This part closes the front of a 400 W servo motor, bolts it to the machine and carries the front bearing. Measured rearward from the mounting face, the machine takes a 60 mm square flange, a 50 h7 pilot 3 mm high and four M4 screws with 9 mm washers on a 70 mm circle. The motor's frame meets it at 22 mm, with a 53 mm bore that is free for 3 mm. Four M3 × 80 tie screws, heads 5.5 × 3 mm, pass at x ±26.3, y ±14 and need 6 mm of a thread that starts at 78 mm. A 35 × 11 mm bearing lies at 2 to 13 mm and must slide. In front of it two nested wave washers, 34.6 × 27 mm, fill 2 mm and push with 150 N; the inner ring is 21.4 mm across. Windings come forward to 15.7 mm, inside a 50 mm circle. The bearing carries 312 N radially at up to 95 °C. 20,000 a year.

The shape is a flange with a deep hollow behind it, so I die-cast it in A380 and turn pilot, faces, spigot, bearing seat and the hole in its floor, with 0.25 to 0.9 mm of stock, the most at the seat's floor, where the draft adds to it. The die parts at the back of the flange; outer walls have 1 degree of draft and the hollow 2.5.

The bearing sits in a boss with a 2.8 mm wall. The seat's floor is level with the mounting face, which gives the washers their 2 mm and leaves 3 mm of metal in the pilot. A 24 mm hole clears the inner ring. Four 2 mm webs tie boss to outer wall and stop at 12 mm, below the windings.

The tie screws' heads seat 4.2 mm deep in notches open to the flange's sides. That gives 6.2 mm of thread and keeps the heads 1.2 mm below the mounting face. The spigot is 52.97 mm across and 2.5 mm long, so it centres the frame and stops short of the stator. The bevel behind the flange is left out round each M4 hole, over 10 mm, so that the washers lie flat.

The model, in CadQuery:

```python
"""Front bracket."""

import math
import cadquery as cq

FLANGE, FLANGE_T, FLANGE_R = 60, 7, 4
PILOT_D, PILOT_H = 50, 3
MOUNT_PCD, MOUNT_HOLE = 70, 4.5
FRAME_Z0 = 22
BODY_R = 29.6
TIE_X, TIE_Y, RIB_R = 26.3, 14, 3.3
FLANK = 60  # the direction in which a rib's outer flank faces
FLAT_X, FLAT_HALF, FLAT_RAMP = 28.8, 8.2, 1.4  # the shallow flat between two ribs
BLEND_R = 30  # blends the crease between a rib's outer flank and the round body
ROOT_BLEND, WASHER_SEAT = 1, 10  # between flange and body; it is left out where an M4 washer (ISO 7089) lies
NOTCH_W, NOTCH_DEPTH = 6.2, 4.2  # for the tie screws' heads
DRAFT, CORE_DRAFT, STOCK = 1, 2.5, 0.5
EDGE = 0.3  # lead-in chamfers
TIE_HOLE = 3.4
SPIGOT_H, SPIGOT_ID, SPIGOT_PLAY = 2.5, 51, 0.03
STOP_BORE = 53  # the frame's front end is narrower: the stack stops on that shoulder
FRONT_BEARING = (15, 35, 11)
FRONT_BEARING_Z = 2
WAVE_T = 0.4
WAVE_H = 1.6
WAVES = 2
WAVE_FLOOR = FRONT_BEARING_Z - WAVE_H - (WAVES - 1) * WAVE_T
FRONT_HOLE, FRONT_BOSS_D, FRONT_BOSS_Z, FRONT_FLOOR = 24, 40.6, 15, 3.5
WEB_T, WEB_Z, WEB_R, CAST_R = 2, 12, 0.6, 1
TIE_POINTS = [(sx * TIE_X, sy * TIE_Y) for sx in (1, -1) for sy in (1, -1)]


def polar(radius, angle):
    return radius * math.cos(math.radians(angle)), radius * math.sin(math.radians(angle))


def slope(height, angle=DRAFT):
    return height * math.tan(math.radians(angle))


MOUNT_POINTS = [polar(MOUNT_PCD / 2, 45 + 90 * k) for k in range(4)]


def level(z):
    return cq.Workplane("XY", origin=(0, 0, z))


def turned(points):
    """A solid of revolution about z, from (radius, z) points."""
    return cq.Workplane("XZ").polyline(points).close().revolve(360, (0, 0, 0), (0, 1, 0))


def body_outline(z, grow=0.0):
    """The section of the body at height z, larger all round by grow."""
    radius, rib, flat, blend = BODY_R + grow, RIB_R + grow, FLAT_X + grow, BLEND_R - grow
    side = TIE_X + rib
    flank = TIE_X * math.cos(math.radians(FLANK)) + TIE_Y * math.sin(math.radians(FLANK)) + rib
    # The blend touches the flank and, in the direction turn, the round body
    turn = FLANK - math.degrees(math.acos((flank + blend) / (radius + blend)))
    cx, cy = polar(radius + blend, turn)
    rib_mid, crest = [(TIE_X + x, TIE_Y + y) for x, y in (polar(rib, FLANK / 2), polar(rib, FLANK))]
    blend_start, blend_mid = [(cx - x, cy - y) for x, y in (polar(blend, FLANK), polar(blend, (FLANK + turn) / 2))]
    blend_end = polar(radius, turn)

    def at(point, sx, sy):
        return sx * point[0], sy * point[1]

    outline = level(z).moveTo(flat, -FLAT_HALF)
    for s in (1, -1):
        outline = (
            outline.lineTo(s * flat, s * FLAT_HALF)
            .lineTo(s * side, s * (FLAT_HALF + FLAT_RAMP))
            .lineTo(s * side, s * TIE_Y)
            .threePointArc(at(rib_mid, s, s), at(crest, s, s))
            .lineTo(*at(blend_start, s, s))
            .threePointArc(at(blend_mid, s, s), at(blend_end, s, s))
            .threePointArc((0, s * radius), at(blend_end, -s, s))
            .threePointArc(at(blend_mid, -s, s), at(blend_start, -s, s))
            .lineTo(*at(crest, -s, s))
            .threePointArc(at(rib_mid, -s, s), (-s * side, s * TIE_Y))
            .lineTo(-s * side, s * (FLAT_HALF + FLAT_RAMP))
            .lineTo(-s * flat, s * FLAT_HALF)
        )
    return outline.close()


def is_web_root(edge):
    """Whether an edge lies where a web meets the boss, the wall or the floor."""
    c = edge.Center()
    return (
        FRONT_BOSS_D / 2 < math.hypot(c.x, c.y) < SPIGOT_ID / 2
        and abs(abs(c.x) - abs(c.y)) < 2 * WEB_T
        and FRONT_FLOOR - 0.01 < c.z < WEB_Z + 0.01
        and not (c.z > WEB_Z - 0.01 and edge.Length() > 1.5 * WEB_T)
    )


pilot, spigot, seat, tip = PILOT_D / 2, (STOP_BORE - SPIGOT_PLAY) / 2, FRONT_BEARING[1] / 2, FRAME_Z0 + SPIGOT_H
grow = slope(FRAME_Z0 - FLANGE_T)
square = cq.Sketch().rect(FLANGE, FLANGE).vertices().fillet(FLANGE_R)

# Flange and body, with the blend between them
bracket = (
    body_outline(FLANGE_T, grow + ROOT_BLEND)
    .extrude(0.9 * ROOT_BLEND, taper=50)
    .intersect(level(FLANGE_T).placeSketch(square).extrude(2 * ROOT_BLEND, taper=DRAFT))
    .cut(level(FLANGE_T).pushPoints(MOUNT_POINTS).circle(WASHER_SEAT / 2).extrude(ROOT_BLEND))
    .union(level(FLANGE_T).placeSketch(square).extrude(-FLANGE_T, taper=DRAFT))
    .union(body_outline(FLANGE_T, grow).extrude(FRAME_Z0 - FLANGE_T, taper=DRAFT))
)

# Pilot and spigot
bracket = bracket.union(
    level(0).circle(pilot).extrude(-PILOT_H).faces("<Z").edges().chamfer(EDGE)
).union(
    level(FRAME_Z0).circle(spigot).extrude(SPIGOT_H).faces(">Z").edges().chamfer(EDGE)
)

# The room for the windings and the bearing, with four webs between boss and wall
room = turned([
    (0, FRONT_BOSS_Z),
    (FRONT_BOSS_D / 2, FRONT_BOSS_Z),
    (FRONT_BOSS_D / 2 + slope(FRONT_BOSS_Z - FRONT_FLOOR, CORE_DRAFT), FRONT_FLOOR),
    (SPIGOT_ID / 2 - slope(tip - FRONT_FLOOR, CORE_DRAFT), FRONT_FLOOR),
    (SPIGOT_ID / 2, tip),
    (0, tip),
]).faces("<Z").edges().fillet(CAST_R)
web_l, web_h = (SPIGOT_ID - FRONT_BOSS_D) / 2 + 1, WEB_Z - FRONT_FLOOR + 1
web_grow = 2 * slope(web_h, CORE_DRAFT)
web = (
    level(WEB_Z)
    .rect(web_l, WEB_T)
    .workplane(offset=-web_h)
    .rect(web_l + web_grow, WEB_T + web_grow)
    .loft(ruled=True)
    .val()
)
webs = (
    level(0)
    .polarArray((FRONT_BOSS_D + SPIGOT_ID) / 4, 45, 360, 4)
    .eachpoint(lambda loc: web.moved(loc), True)
)
bracket = bracket.cut(room).union(webs).edges().filter(is_web_root).fillet(WEB_R)

# Bearing seat, with a floor for the wave washers
bracket = bracket.cut(turned([
    (0, -FLANGE_T),
    (FRONT_HOLE / 2, -FLANGE_T),
    (FRONT_HOLE / 2, WAVE_FLOOR),
    (seat, WAVE_FLOOR),
    (seat, FRONT_BOSS_Z - STOCK),
    (seat + 2 * STOCK, FRONT_BOSS_Z + STOCK),
    (0, FRONT_BOSS_Z + STOCK),
]))

# Tie screws: open notches for the heads, cored holes behind them
notch = NOTCH_W + 2 * slope(NOTCH_DEPTH, CORE_DRAFT)
notches = (
    level(0)
    .pushPoints([(x + math.copysign(NOTCH_W / 2, x), y) for x, y in TIE_POINTS])
    .slot2D(NOTCH_W + notch, notch)
    .extrude(NOTCH_DEPTH, taper=CORE_DRAFT)
)
tie_hole = cq.Solid.makeCone(TIE_HOLE / 2, TIE_HOLE / 2 + slope(tip - NOTCH_DEPTH, 1.6), tip - NOTCH_DEPTH)
tie_holes = level(NOTCH_DEPTH).pushPoints(TIE_POINTS).eachpoint(lambda loc: tie_hole.moved(loc), True)
bracket = bracket.cut(notches).cut(tie_holes)

mount_holes = level(0).pushPoints(MOUNT_POINTS).circle(MOUNT_HOLE / 2).extrude(FLANGE_T + 2 * ROOT_BLEND)
result = bracket.cut(mount_holes)
```
